Two gas springs lift the door of a driving simulator, but they sit further out than its two hinges, and a member across the door must carry their effort inward. Origin is the middle of the rear face of the door arch's top tube, 40 mm square, to which the member is welded; x points rearward, z up. The springs push almost straight up at x = 190, z = −88, 664 mm to either side, each with up to 1,630 N, through pairs of lugs that reach 676 mm from the middle. Hinge arms sit 294 mm from the middle. Arms and lugs are plates that will be shaped to grip the member and welded on. The door's skin leaves 1,400 mm of length. It should twist by less than 0.2° between spring and hinge. Six a year, painted, indoors.

Twist decides the section, so it has to be closed. A square tube also gives the plates flat faces to grip on three sides and lies flat on the arch. I take stock S355 hollow section, 70 × 70 × 3, sawn to length; at six a year nothing is simpler.

Its axis lies 35 mm behind the arch, so each spring has a lever of about 152 mm and a torque of 1,630 × 0.152 = 248 N m. Over the 370 mm to the hinge arm that twists the tube by 0.07°. A 40 × 40 × 3 tube like the arch's would twist six times as much and miss the limit.

Shear from torsion is 248,000 / (2 × 67² × 3) = 9 MPa. Bending, with the arch's help left out, is 1,630 × 370 / 16,400 = 37 MPa. The length of 1,370 mm leaves 9 mm beyond the outer lugs for their welds.

The model, in FreeCAD:

```python
"""Torque tube. Here z runs along its axis from one end; fitted, it lies level across the door, with its axis 35 mm behind the arch's rear face."""

import FreeCAD as App
import Part
from FreeCAD import Vector

TORQUE_TUBE = (70, 70, 3, 6)
TORQUE_L = 1370


def rounded_bar(w, h, corner, length):
    bar = Part.makeBox(w, h, length, Vector(-w / 2, -h / 2, 0))
    upright = [e for e in bar.Edges if e.BoundBox.ZLength > length / 2]
    return bar.makeFillet(corner, upright)


def hollow_section(size, length):
    w, h, wall, corner = size
    outer = rounded_bar(w, h, corner, length)
    inner = rounded_bar(w - 2 * wall, h - 2 * wall, corner - wall, length)
    return outer.cut(inner)


result = hollow_section(TORQUE_TUBE, TORQUE_L)
Part.show(result)
```
